Needed: a stop for the top end of a sliding shaft in a hopping robot's leg, two a robot, four a year. At each take-off it arrests the foot against a fixed bearing.

- Shaft: 9.525 mm across, hard-anodised aluminium, smooth, with no groove or flat. Nothing may scar it.
- The stop's height is set at assembly and must then hold against 260 N along the shaft.
- A rubber washer, 19 mm across, is glued to its lower face and meets the bearing.
- Shaft left above the washer: 12.7 mm.
- Toward the hip, screw heads pass 12.2 mm from the shaft's axis.
- A key can reach it only from the side away from the hip.

A plain shaft that may not be marked rules out a set screw, so the collar is slit and clamps all round. It is turned from 6061-T6, with the bore reamed to 9.525 mm. Flats, slit and screw seat are then milled.

One M3 screw crosses the 1 mm slit, 7.3 mm from the shaft's axis. At 1.5 kN of tension and a friction of 0.15 it holds at least 2 × 0.15 × 1,500 = 450 N, against the 260 N asked for. Its head sits in a 6 mm counterbore that opens to one side, which is turned away from the hip for the key.

The collar is 21 mm across, so it backs the whole 19 mm washer, and 19 mm over its flats. It reaches 9.5 mm toward the hip and clears the screw heads by 2.7 mm. Its 9 mm height leaves room for the screw and 3.7 mm of shaft above for adjustment.

The part in FreeCAD (millimetres):

```python
"""Stop collar."""

import FreeCAD as App
import Part
from FreeCAD import Vector

M3_CLEAR = 3.4
BREAK = 0.3
SHAFT_SEAT = 9.525
COLLAR_D, COLLAR_H, COLLAR_SLIT, COLLAR_FLATS = 21, 9, 1, 19
COLLAR_SCREW_Y, COLLAR_SEAT_X, COLLAR_COUNTERBORE = -7.3, 3.5, 6

base = Vector(0, 0, -COLLAR_H / 2)
collar = Part.makeCylinder(COLLAR_D / 2, COLLAR_H, base)
collar = collar.cut(Part.makeCylinder(SHAFT_SEAT / 2, COLLAR_H, base))
collar = collar.makeChamfer(BREAK, [e for e in collar.Edges if isinstance(e.Curve, Part.Circle)])
collar = collar.common(Part.makeBox(COLLAR_FLATS, COLLAR_D + 1, COLLAR_H + 1,
                                    Vector(-COLLAR_FLATS / 2, -(COLLAR_D + 1) / 2, -(COLLAR_H + 1) / 2)))
collar = collar.cut(Part.makeBox(COLLAR_SLIT, COLLAR_D, COLLAR_H,
                                 Vector(-COLLAR_SLIT / 2, -COLLAR_D, -COLLAR_H / 2)))
for start, length, d in ((0, -COLLAR_D, 3), (0, COLLAR_D, M3_CLEAR), (COLLAR_SEAT_X, COLLAR_D, COLLAR_COUNTERBORE)):  # thread, clearance, head
    collar = collar.cut(Part.makeCylinder(d / 2, abs(length), Vector(start, COLLAR_SCREW_Y, 0), Vector(length, 0, 0)))

result = collar.removeSplitter()
Part.show(result)
```
